- Job: close the opening under a robot's cast pedestal, so that dirt stays out and dropped screws stay in.
- The opening is Ø140. Round it lies a recess, Ø171 and 4.5 mm deep from the mounting face.
- Six M4 threads, 6.5 mm deep, stand in the recess floor on Ø155, the first at 30°.
- The pedestal is bolted down on a flat steel plate, so nothing may stand out past the mounting face, screw heads included. M4 button heads are 2.2 mm high.
- No load beyond its own weight and small dropped parts. Dry factory air.
- 500 a year.

Depth settles this part. Of the 4.5 mm recess the screw heads take 2.2, which leaves 2.3 for the plate. Sheet of 1.9 mm fits and keeps the heads 0.4 mm clear of the floor plate.

It is a flat disc of DC01 steel, cut by laser, which needs no tool at 500 a year, and zinc plated against rust. At Ø170 it has 0.5 mm of play all round in the recess and overlaps the opening by 15 mm. The six holes are Ø4.5, so the M4 screws find their threads without fitting. That leaves 5.25 mm of metal between hole and rim. With no load to carry, it needs no ribs or bends.

The part in build123d (millimetres):

```python
"""Bottom plate. z = 0 is its underside, where the screw heads sit, 2.6 above the pedestal's mounting face."""

import math
from build123d import *

SHEET = 1.9  # thickness
CLEAR = {3: 3.4, 4: 4.5, 5: 5.5, 6: 6.6, 8: 9}


def ring(count, d, start=0, x=0):
    return polar(d, [start + 360 * k / count for k in range(count)], x)


def polar(d, angles, x=0):
    return [(x + d / 2 * math.cos(math.radians(a)), d / 2 * math.sin(math.radians(a))) for a in angles]


BOTTOM_D = 170
BOTTOM_SCREWS = ring(6, 155, 30)
UP = (Align.CENTER, Align.CENTER, Align.MIN)

with BuildPart() as plate:
    Cylinder(BOTTOM_D / 2, SHEET, align=UP)
    with Locations(*BOTTOM_SCREWS):
        Hole(CLEAR[4] / 2)

result = plate.part
```
